Please design the nut that sets the wrist friction of a prosthetic hand. It runs on a hollow aluminium spigot with an M12 × 0.5 thread and presses on a steel washer, 16 mm across, that is keyed to the spigot by two flats, 10.4 mm apart, which run on through the thread to the spigot's end. In front of that washer a disc spring is drawn down to 765 N. Because the washer is keyed, turning the wrist puts no drag on the nut. Taking the washer's rear face as datum, the spigot's thread ends 1.9 mm behind it and a circuit board lies 7.2 mm behind it. The surrounding shell has a 28 mm bore. A technician must be able to turn the nut from behind, with the board off, to trim the friction. Sweat may get in. Yearly need: 1,200.

The nut is a flat ring of 42CrMo4, 1.9 mm thick, so it uses all the thread that stands clear of the washer and ends flush with the spigot. A flat part can be cut by laser with its outline complete, then drilled and tapped M12 × 0.5 in a jig. Turning would add nothing.

Even this short thread is lightly loaded. The spigot's two flats leave two thirds of the thread's round. If half of what is left of the thread cylinder carries the shear, 765 / (0.5 × 2/3 × π × 12 × 1.9) is about 32 MPa.

The outside is 17 mm, which covers the 16 mm washer and leaves more than 5 mm all round for a tool. Four slots, 2 mm wide and 1 mm deep, are cut with the outline and take a pronged spanner from behind. Blackening gives modest protection against sweat.

The model, in build123d:

```python
"""Ring nut."""

from build123d import *

LEAD_IN = 0.3
SPIGOT_D = 12
RING_NUT_D = 17
RING_NUT = 1.9
RING_NUT_SLOT = (2, 1)


def drilled(holes):
    """Circles for holes (x, y, diameter)."""
    with BuildSketch() as sketch:
        for x, y, diameter in holes:
            with Locations((x, y)):
                Circle(diameter / 2)
    return sketch.sketch


def ring_nut_outline():
    with BuildSketch() as sketch:
        Circle(RING_NUT_D / 2)
        with PolarLocations(RING_NUT_D / 2, 4):
            Rectangle(2 * RING_NUT_SLOT[1], RING_NUT_SLOT[0], mode=Mode.SUBTRACT)
    return sketch.sketch


outline = ring_nut_outline()
holes = [(0, 0, SPIGOT_D)]
thickness = RING_NUT
fits = ()
mouth = -1

with BuildPart() as part:
    extrude(outline, thickness, dir=(0, 0, 1))
    if holes:
        extrude(drilled(holes), thickness, dir=(0, 0, 1), mode=Mode.SUBTRACT)
    for x, y, diameter in fits:
        with Locations(Plane(origin=(x, y, thickness * (mouth > 0)), z_dir=(0, 0, mouth))):
            CounterSinkHole(diameter / 2, diameter / 2 + LEAD_IN, thickness, 90)

result = part.part
```
